A small canister-launched aircraft needs its aft deck and inner frame, 100 a year. In aircraft coordinates (x forward, z up from this deck, mm) it bonds into a 0.8-walled hull, 87 wide and 52 deep (aft of x −240 its belly slopes up at 30°, to z −22 at the stern), between x −292 and a front frame at −45, with a 20x1 carbon strip inside each side below z −2.2. It holds a tail unit on M2 screws at x −287/−246, y ±10, z −10.4, a tray on 2.2 mm tapping screws at x −203/−63, y ±17, z −28, and flush 1 mm covers on M2 screws at x −200/−139/−62, y ±28 and x −237/−218, y ±25. Two fins, 3.9 thick and 196.5 long, hinge at x −277, y ±36.5, z −17.5 and fold forward below the deck; at launch a pusher loads each stern corner with 370 N, outboard of y 39.5, z −20 to −12.5. The tail unit's two tailplane cranks, at y ±25.8 to ±29.8, swing through the stern down to z −18.2.

Deck, ribs, screw bosses and fin stops all have to sit in one hull, so I print them as one piece in PA12; at 100 a year no tool pays for such a shape.

The fins set the deck. Each gets a slot 5.6 mm wide, about 0.85 mm clear on either side, ending at x −77, 3.5 mm past the folded tip. Shelves at z −28.2 stop the folded roots.

The slots break the deck's load path, so the push must reach the carbon strips. The stern is 3 mm thick and ends against them, with a pad outside it on each side. A pad of about 3.5 × 7.5 mm sees 370 / 26 = 14 MPa, which PA12 bears. The strip's end is tighter: the stern covers 0.85 mm of its thickness, and the push spreads over about 14 mm of its height, so the PA12 there sees 370 / 12 = 31 MPa. That is still under its strength of some 45 MPa, but with far less in hand.

Five ribs, 1.2 mm thick, stiffen the belly. Four stop short of the sides to let the fins in; the front one reaches them and is notched for the strips, with 0.15 mm of glue on each face. Their middles are open for the tray, radios and leads. The covers sit in 1 mm rebates, over bosses for heat-set inserts.

CAD program (build123d, mm):

```python
"""Rear frame. Deck with the fin slots, tray bearers, and the bay of the tail block."""

import math
from build123d import *

PORT, STARBOARD = 1, -1
SIDES = (PORT, STARBOARD)
BOND = 0.15
HULL_AFT = -292
FRAME_JOINT = -45
HALF_WIDTH, DEPTH, WAIST_Z, RIM_Z, SIDE_DRAFT = 43.5, 52, -22, -2.2, 1.8
TAPER_FROM, TAPER_TO, NARROWING, KEEL_RISE = 70, 270, 15, 3
DECK_RISE = 3.5
RISE_TO = 50
DECK_EDGE = 1.5
HULL_WALL, WALL, LIP_Z = 0.8, 1.2, -7
LINING = HULL_WALL + 0.3  # frames stand this far inside the outer face
TRANSOM_X, TRANSOM_Z, TRANSOM_ANGLE = -271, -34, 30
HATCH_T = 1
OPENING_HALF = 23.5
REAR_HATCH = (-211, -51)
REAR_HATCH_HALF = 31.5
REAR_HATCH_SCREWS = [(x, s * 28) for x in (-200, -139, -62) for s in SIDES]
COVER_SCREWS = [(x, s * 25) for x in (-237, -218, -254) for s in SIDES]  # the last two go into the tail block
COVER_FRONT = -212
COVER_HALF = 30
STRAKE_T = 1
STRAKE_XS = (-289, -47)
STERN_T = 3
LIP_T = 0.8
TRAY_XS = (-203, -131, -63)
TRAY_Z = -28
TRAY_SCREW_Y = 17
FIN_X = -277
FIN_Y = 36.5
FIN_Z = -17.5
ROOT_INNER = 5.6
ROOT_AFT = -11.5
ROOT_FRONT = 10.7
SLOT_W, SLOT_END = 5.6, -77
TAIL_Z = -6
CARRIER_Y = (25.8, 29.8)
BAR_Z = (-5.5, -1.5)
TAIL_SERVO_Y = 21
TAIL_SHELF_Z = -10.4
BLOCK_XS = (-287, -246)
BLOCK_SCREW_Y = 10
BAY_FRONT = -242
THRUST_Y, THRUST_Z, THRUST_T = 39.5, (-20, -12.5), 1  # at 40 g the canister's sabot pushes with 370 N on each of two pads on the stern
FRAME_Z = RIM_Z + BOND
STRAKE_Y, STRAKE_L = HALF_WIDTH - HULL_WALL - BOND + RIM_Z * math.tan(math.radians(SIDE_DRAFT)), STRAKE_XS[1] - STRAKE_XS[0]
FIN_SLOT_INNER = FIN_Y - SLOT_W / 2
TRAY_SCREWS = [(x, s * TRAY_SCREW_Y) for x in TRAY_XS[::2] for s in SIDES]
BLOCK_SCREWS = [(x, s * BLOCK_SCREW_Y) for x in BLOCK_XS for s in SIDES]


def ease(x, start, end):
    t = min(max((x - start) / (end - start), 0), 1)
    return t * t * (3 - 2 * t)


def half_width(x):
    return HALF_WIDTH - NARROWING * ease(x, TAPER_FROM, TAPER_TO)


def keel_z(x):
    return KEEL_RISE * ease(x, TAPER_FROM, TAPER_TO) - DEPTH


def deck_z(x):
    return DECK_RISE * ease(x, FRAME_JOINT, RISE_TO)


def block(x0, x1, y0, y1, z0, z1, mode=Mode.ADD):
    """A box between six faces, in the part that is being built."""
    add(Solid.make_box(abs(x1 - x0), abs(y1 - y0), abs(z1 - z0), Plane((min(x0, x1), min(y0, y1), min(z0, z1)))), mode=mode)


def rod(d, start, end, mode=Mode.ADD):
    """A cylinder from point to point, in the part that is being built."""
    way = Vector(end) - Vector(start)
    add(Solid.make_cylinder(d / 2, way.length, Plane(start, z_dir=way)), mode=mode)


def body_section(x, inset=0, top=None, edge=0):
    """The body across x, inset from its outer face, up to the deck or to a given top."""
    top = deck_z(x) - inset if top is None else top
    side = lambda z: half_width(x) - inset + z * math.tan(math.radians(SIDE_DRAFT))
    with BuildSketch(Plane.YZ.offset(x)) as section:
        with BuildLine():
            belly = EllipticalCenterArc((0, WAIST_Z), side(WAIST_Z), WAIST_Z - keel_z(x) - inset, start_angle=180, arc_size=180)
            Polyline(belly @ 1, (side(top), top), (-side(top), top), belly @ 0)
        make_face()
        if edge:
            fillet(section.vertices().group_by(Axis.Y)[-1], edge)
    return section.sketch


def transom(inset=0):
    return Plane((TRANSOM_X, 0, TRANSOM_Z), z_dir=(math.sin(math.radians(TRANSOM_ANGLE)), 0, math.cos(math.radians(TRANSOM_ANGLE)))).offset(inset)


def bulkhead(x, thickness=WALL, top=-1, inset=LINING):
    with BuildPart() as plate:
        extrude(body_section(x + thickness / 2, inset, top), amount=thickness, dir=(-1, 0, 0))
    return plate.part


def insert_bosses(points, top, d=2, seat=0.5, length=6):
    """Bosses for heat-set inserts, and their holes; they begin so far under the seat of what is screwed on."""
    for x, y in points:
        rod(d + 4.4, (x, y, top - seat), (x, y, top - length))
        rod(d + 1, (x, y, top + 1), (x, y, top - length - 1), Mode.SUBTRACT)


def strake_place(side):
    return Pos(sum(STRAKE_XS) / 2, side * (STRAKE_Y - STRAKE_T / 2), RIM_Z) * Rot(-side * SIDE_DRAFT, 0, 0)


def stern():
    """Seats the tail block's aft end, stops the upright fins, and leads the launch force from its pads into the ends of the strakes."""
    inner, notch = FIN_Y - ROOT_INNER - 0.6, TAIL_Z + BAR_Z[0] - 7.3
    with BuildPart() as pads:
        for gap, inset in ((0, LINING), (BOND, 0)):
            extrude(body_section(HULL_AFT - gap, inset, THRUST_Z[1]), amount=THRUST_T - gap, dir=(-1, 0, 0))
        block(HULL_AFT - 2, HULL_AFT, -THRUST_Y, THRUST_Y, -DEPTH, 0, Mode.SUBTRACT)
        split(bisect_by=Plane.XY.offset(THRUST_Z[0]))
    with BuildPart() as end:
        extrude(body_section(HULL_AFT, LINING, -1), amount=STERN_T, dir=(1, 0, 0))
        add(pads.part)
        block(HULL_AFT - 1, HULL_AFT + 4, -inner, inner, TAIL_SHELF_Z, 0, Mode.SUBTRACT)
        for s in SIDES:
            block(HULL_AFT + 1, FIN_X + ROOT_AFT, s * (FIN_Y - ROOT_INNER), s * (STRAKE_Y - STRAKE_T - 0.6), FIN_Z + 7, FRAME_Z + 0.5)
            block(HULL_AFT - 1, HULL_AFT + 4, s * (CARRIER_Y[0] - 0.8), s * inner, notch, 0, Mode.SUBTRACT)
        insert_bosses(BLOCK_SCREWS[:2], TAIL_SHELF_Z, seat=0)
        block(HULL_AFT - 1, HULL_AFT + 4, -4, 4, TAIL_SHELF_Z - 6, TAIL_SHELF_Z, Mode.SUBTRACT)  # turret lead
        split(bisect_by=transom(LINING))
    return end.part


def rear_hatch_outline(play=0):
    with BuildSketch() as outline:
        with Locations((sum(REAR_HATCH) / 2, 0)):
            RectangleRounded(REAR_HATCH[1] - REAR_HATCH[0] - 1 + 2 * play, 2 * (REAR_HATCH_HALF + play), 2)
    return outline.sketch


front, web_x, stop_z, bearer_x = FRAME_JOINT - BOND, FIN_X + 15, FIN_Z - ROOT_FRONT, BLOCK_XS[1]
with BuildPart() as ribs:
    for x in (*TRAY_XS, bearer_x, web_x):
        add(bulkhead(x))
    split(bisect_by=transom(LINING))
    block(web_x - 2, web_x + 2, -50, 50, stop_z, 0, Mode.SUBTRACT)
    with Locations(*[strake_place(s) for s in SIDES]):
        Box(STRAKE_L, STRAKE_T + 2 * BOND, 2 * DEPTH, mode=Mode.SUBTRACT)
    for s in SIDES:
        block(web_x + 2, SLOT_END, s * FIN_SLOT_INNER, s * 50, -60, 0, Mode.SUBTRACT)
        block(web_x - 2, web_x + 2, s * FIN_Y, s * 50, -60, 0, Mode.SUBTRACT)
        block(FIN_X + 7, web_x + WALL / 2, s * (FIN_Y - ROOT_INNER - 3), s * FIN_Y, stop_z - 1.8, stop_z)  # stop, fin folded
        block(web_x, bearer_x, s * (FIN_Y - ROOT_INNER - 3), s * (FIN_SLOT_INNER - 1), stop_z - 1.8, stop_z)
        block(web_x + 9, SLOT_END + 15, s * (FIN_SLOT_INNER - WALL), s * FIN_SLOT_INNER, -10, -1)
    with BuildSketch(Plane.YZ.offset(TRAY_XS[0] - 2)):
        with Locations((0, TRAY_Z + 20)):
            RectangleRounded(2 * FIN_SLOT_INNER - 9, 40, 3)
        with Locations((0, TRAY_Z - 12.5)):
            Ellipse(19, 6.5)
    extrude(amount=150, mode=Mode.SUBTRACT)
    with BuildSketch(Plane.YZ.offset(web_x - 2)):
        with Locations((0, stop_z + 0.5)):
            RectangleRounded(2 * TAIL_SERVO_Y + 2, 15, 3)
    extrude(amount=bearer_x - web_x + 4, mode=Mode.SUBTRACT)
    block(bearer_x - 1, bearer_x + 1, 3.5 - BLOCK_SCREW_Y, BLOCK_SCREW_Y - 3.5, stop_z, TAIL_SHELF_Z - 3, Mode.SUBTRACT)  # leads of the tail
    block(bearer_x - 1, bearer_x + 1, -COVER_HALF + 1, COVER_HALF - 1, TAIL_SHELF_Z, 0, Mode.SUBTRACT)
    insert_bosses(BLOCK_SCREWS[2:], TAIL_SHELF_Z, seat=0)
    for x, y in TRAY_SCREWS:
        rod(5.5, (x, y, TRAY_Z), (x, y, TRAY_Z - 7))
        rod(1.7, (x, y, TRAY_Z), (x, y, TRAY_Z - 7), Mode.SUBTRACT)
with BuildPart() as lips:
    for inset, top, mode in ((LINING + STRAKE_T, -1, Mode.ADD), (LINING + STRAKE_T + LIP_T, 0, Mode.SUBTRACT)):
        extrude(body_section(front, inset, top), amount=front - HULL_AFT - 1, dir=(-1, 0, 0), mode=mode)
    add(bulkhead(front - WALL / 2))
    split(bisect_by=Plane.XY.offset(LIP_Z))
with BuildPart() as frame:
    extrude(body_section(front, 0, 0, DECK_EDGE), amount=front - HULL_AFT, dir=(-1, 0, 0))
    split(bisect_by=Plane.XY.offset(FRAME_Z))
    block(HULL_AFT - 1, BAY_FRONT, -COVER_HALF - 0.3, COVER_HALF + 0.3, -3, 1, Mode.SUBTRACT)
    for s in SIDES:
        block(FIN_X + ROOT_AFT, web_x + 9, s * COVER_HALF, s * (FIN_Y + 4.3), -3, 1, Mode.SUBTRACT)
        with BuildSketch():
            SlotCenterPoint(((web_x + SLOT_END) / 2, s * FIN_Y), (SLOT_END - SLOT_W / 2, s * FIN_Y), SLOT_W)
        extrude(amount=-3, mode=Mode.SUBTRACT)
    add([lips.part, ribs.part, stern()])
    with BuildSketch(Plane.XY.offset(-HATCH_T)):
        add(rear_hatch_outline(0.3))
    extrude(amount=2, mode=Mode.SUBTRACT)
    block(BAY_FRONT, COVER_FRONT + 0.3, -COVER_HALF - 0.3, COVER_HALF + 0.3, -HATCH_T, 1, Mode.SUBTRACT)
    with BuildSketch():
        with Locations((sum(REAR_HATCH) / 2, 0)):
            RectangleRounded(REAR_HATCH[1] - REAR_HATCH[0] - 8, 2 * OPENING_HALF + 1, 3)
    extrude(amount=-3, mode=Mode.SUBTRACT)
    insert_bosses(REAR_HATCH_SCREWS + COVER_SCREWS[:-2], -HATCH_T)

result = frame.part
```
